- Half of a toy cat's neck, which turns in the body and carries the nodding head. The right half meets it at x = 0.
- Datum: the crossing of both axes; z up the turn axis, x left along the nod axis, y rearward.
- Body journal (ABS): bore 39.4, z from -38 to -20. At its top a notch on the left, 32 wide, floor at z = -23.8, limits the turn to ±35°.
- Turn shaft from below: 8 mm key, 5.6 over its flats, 6 long, top at z = -36.6.
- Head's left pivot: 9 mm pin from x = 17.7 to 21.6.
- The head's gearbox, x = ±10.6, must stop 20° down; its skull 25° up.
- Cables run down through a grommet (6.4 hole) at y = 11.5 and leave rearward below the journal.
- Loads: 100 N along x at the pivot, 100 N down, 90 N up, 0.4 N m on the key.
- 20,000 a year.

This piece is bearing, yoke and cable duct at once, so I take acetal: it slides greased on ABS without seizing and bends without cracking.

The collar is 39 mm across with a 2 mm wall. A deck of 24.5 mm radius rests on the journal's top, and a lip of 21.5 mm radius hooks under it against the lift.

The arm is 3.8 mm thick and stands over the collar's wall. A 100 N push along x bends its foot, 19.8 mm wide and 18 mm below the pivot, to 38 MPa, against a yield of about 65. The pivot's hole is 9.2 mm.

Half the key's socket lies in a bar across the bottom, so the key is enclosed, with 0.15 mm of clearance, when one 2.6 mm screw joins the halves. A half shelf holds the grommet, and an arch at the back lets the cables out. A tab under the deck stops the turn; two horns on it stop the nod. All of it opens along x in the mould.

The model, in CadQuery:

```python
"""Left neck half."""

import math
import cadquery as cq

NECK_LEAN = 30                      # the turn axis leans forward, so the head rolls as it turns
TURN_RANGE = 30
NOD_UP = 20
NOD_DOWN = 15
OVERRUN = 5                         # the neck's stops lie this far beyond the ranges that the controller uses
FAR = 80
LINING = 0.5
DRAFT = 0.6
WALL = 2
PLAY, FIT = 0.1, 0.15               # on each side of a running fit; across a fit that only slips together
PILOT = 2.1                         # for a thread-forming screw of 2.6
WELL, WELL_BOSS = 5.4, 8.2          # the counterbore for a head, and the boss round it
THREAD_FLOOR, SPIGOT = 8, 1.2
LEAD_IN = 0.3
CASE_CORNER = 4.2
SHAFT_END = 20
KEY_D = 8
KEY_FLATS = 5.6
TRUNNION_D = 9
OUTPUT_BAY = 14.6
NECK_CASE_SCREW = (-29, -7.8)
TURN_DROP = 56.6
COLLAR_R = 19.5
COLLAR_Z = (-42, -20)
DECK_R = 24.5
LIP_R = 21.5
LIP_TOP = -39
ARM_X, ARM_R, ARM_FOOT = (17.8, 21.6), 8, 10
KEY_BAR, COLLAR_SCREW_Z = (12.4, 7.6), -28.5
TAB_WIDTH, TAB_OUT, TAB_Z, TAB_CORE = 12, 4, -23.4, 3.8         # the turn stops, under the deck
HORN_X, CHIN_HORN, NAPE_HORN, HORN_CORE = 6, (-22.6, -19), (19, 26), (2.8, -16.4)       # the nod stops, on the deck
GROMMET, GROMMET_AT, SHELF = (4.2, 6.4, 9, 5), (0, 11.5), 1.6   # bore, groove, flanges and height of the grommet that holds the head's cables in the collar
CABLE_ARCH = (18, -43)                                          # width and centre of the way out at the collar's back
SKULL_MOUTH = -2                    # the skull is open below this level of the neck's frame


def post(at, d, tip, root, draft=DRAFT):
    """A boss or a core pin along X, d across at its tip and growing toward its root."""
    length = abs(root - tip)
    return cq.Workplane(obj=cq.Solid.makeCone(
        d / 2, d / 2 + length * math.tan(math.radians(draft)), length,
        cq.Vector(tip, *at), cq.Vector(root - tip, 0, 0),
    ))


def rib(y, z, tip, root):
    """A rib along X, between those limits at its tip and growing toward its root."""
    width, height = y[1] - y[0], z[1] - z[0]
    grown = 2 * abs(root - tip) * math.tan(math.radians(DRAFT))
    return (
        cq.Workplane("YZ", origin=(tip, sum(y) / 2, sum(z) / 2))
        .rect(width, height)
        .workplane(offset=root - tip)
        .rect(width + grown, height + grown)
        .loft(ruled=True)
    )


def about(middle, width):
    return middle - width / 2, middle + width / 2


def key_face(z, play=0.0):
    """The outline of the output shaft's key at that height."""
    r, x = KEY_D / 2 + play, KEY_FLATS / 2 + play
    y = math.sqrt(r**2 - x**2)
    return (
        cq.Workplane("XY", origin=(0, 0, z))
        .moveTo(x, -y)
        .lineTo(x, y)
        .threePointArc((0, r), (-x, y))
        .lineTo(-x, -y)
        .threePointArc((0, -r), (x, -y))
        .close()
    )


KEY_TOP = SHAFT_END - TURN_DROP + PLAY


def turn_stop():
    """A cored tab whose flanks lie square on those of the body journal's notch at the ends of the turn."""
    slope = math.tan(math.radians(TURN_RANGE + OVERRUN))
    corners = [
        (COLLAR_R + out, hand * (TAB_WIDTH / 2 - out * slope))
        for out, hand in ((-WALL, -1), (TAB_OUT, -1), (TAB_OUT, 1), (-WALL, 1))
    ]
    return (
        cq.Workplane("XY", origin=(0, 0, TAB_Z - 1))
        .polyline(corners)
        .close()
        .extrude(COLLAR_Z[1] + 1 - (TAB_Z - 1))
        .intersect(rib(about(0, 2 * TAB_WIDTH), (TAB_Z, 0), DECK_R, 0))
        .cut(rib(about(0, TAB_CORE), (COLLAR_Z[0], 0), 0, DECK_R))
    )


def above(level, angle):
    """The space above that level, tilted about the nod axis."""
    return (
        cq.Workplane("XY", origin=(0, 0, level))
        .box(FAR, FAR, FAR / 2, centered=(True, True, False))
        .rotate((0, 0, 0), (1, 0, 0), angle)
    )


def chin_stop():
    """The nod gearbox comes down on this horn."""
    x, y = NECK_CASE_SCREW
    case_slope = math.degrees(math.atan2(-y, -x) - math.asin((OUTPUT_BAY - CASE_CORNER) / math.hypot(x, y)))
    return rib(CHIN_HORN, (COLLAR_Z[1] + 3 * PLAY, 0), HORN_X, 0).cut(
        above(-OUTPUT_BAY, case_slope + NOD_DOWN + OVERRUN - NECK_LEAN)
    )


def nape_stop():
    """The skull's rim comes down on this horn."""
    return (
        rib(NAPE_HORN, (COLLAR_Z[1] + 3 * PLAY, 0), HORN_X, 0)
        .cut(above(SKULL_MOUTH - LINING, -NOD_UP - OVERRUN))
        .cut(post((sum(NAPE_HORN) / 2, HORN_CORE[1]), HORN_CORE[0], 0, HORN_X))
    )


inner, (bottom, deck) = COLLAR_R - WALL, COLLAR_Z
screw = (0, COLLAR_SCREW_Z)

half = (
    cq.Workplane("YZ")
    .polyline([
        (inner, bottom), (LIP_R, bottom + 2 * PLAY), (LIP_R, LIP_TOP - PLAY), (COLLAR_R, LIP_TOP),
        (COLLAR_R, deck), (DECK_R, deck + 2 * PLAY), (DECK_R, deck + WALL - 3 * PLAY), (inner, deck + WALL),
    ])
    .close()
    .revolve(180, (0, 0, 0), (0, -1, 0))
)

# The key bar, the screw boss and the grommet's shelf, inside the collar
inside = (
    rib(about(0, KEY_BAR[0]), (bottom + 0.2, bottom + KEY_BAR[1]), 0, COLLAR_R)
    .union(post(screw, WELL_BOSS, 0, COLLAR_R))
    .union(rib((0, COLLAR_R), about(COLLAR_SCREW_Z, SHELF), 0, COLLAR_R))
    .intersect(cq.Workplane("XY", origin=(0, 0, bottom)).circle(COLLAR_R - WALL / 2).extrude(deck - bottom))
)
half = half.union(inside)

# The arm and its foot on the deck
arm = (
    cq.Workplane("YZ", origin=(ARM_X[0], 0, 0))
    .moveTo(-ARM_FOOT, deck + 1)
    .lineTo(ARM_FOOT, deck + 1)
    .lineTo(ARM_R, 0)
    .threePointArc((0, ARM_R), (-ARM_R, 0))
    .close()
    .extrude(ARM_X[1] - ARM_X[0])
)
foot = rib(about(0, 2 * ARM_FOOT), (deck + 1, deck + WALL + PLAY), ARM_FOOT, ARM_X[0] + 1).cut(
    cq.Workplane("XY").circle(inner).extrude(bottom)
)
half = half.union(arm).union(foot)

half = half.union(turn_stop()).union(chin_stop()).union(nape_stop())

# The trunnion's bearing, with its lead-in
half = half.cut(
    cq.Workplane("YZ", origin=(ARM_X[0], 0, 0)).circle(TRUNNION_D / 2 + PLAY).extrude(ARM_X[1] - ARM_X[0])
).cut(post((0, 0), TRUNNION_D, ARM_X[0] + LEAD_IN + PLAY, ARM_X[0], 45))

# The turn shaft's socket, with its lead-in, and the core behind it
key_mouth = bottom + 0.1
half = (
    half.cut(key_face(key_mouth, FIT / 2).extrude(KEY_TOP - key_mouth))
    .cut(key_face(key_mouth, FIT / 2 + LEAD_IN).extrude(LEAD_IN + PLAY, taper=45))
    .cut(rib(about(0, KEY_D), (bottom + 3.2, KEY_TOP + 0.3), KEY_FLATS / 2 + WALL, DECK_R))
)

# The cables' way through the grommet and out at the back
cable_arch = (
    cq.Workplane("XZ", origin=(0, GROMMET_AT[1], CABLE_ARCH[1]))
    .circle(CABLE_ARCH[0] / 2)
    .extrude(GROMMET_AT[1] - DECK_R)
)
grommet_hole = (
    cq.Workplane("XY", origin=(*GROMMET_AT, COLLAR_SCREW_Z - SHELF))
    .circle(GROMMET[1] / 2 - PLAY)
    .extrude(2 * SHELF)
)
half = half.cut(cable_arch).cut(grommet_hole)

# The locating spigot, the screw's pilot hole and the core beyond it
spigot = (
    cq.Workplane("YZ", origin=(0, *screw))
    .circle((WELL - 3 * PLAY - FIT) / 2)
    .extrude(-SPIGOT)
    .faces("<X")
    .chamfer(LEAD_IN)
)
pilot_tip = PILOT + PLAY - 2 * (THREAD_FLOOR + SPIGOT) * math.tan(math.radians(DRAFT))
half = (
    half.union(spigot)
    .cut(post(screw, pilot_tip, THREAD_FLOOR, -SPIGOT))
    .cut(post(screw, WELL, THREAD_FLOOR, DECK_R))
)

result = half
```
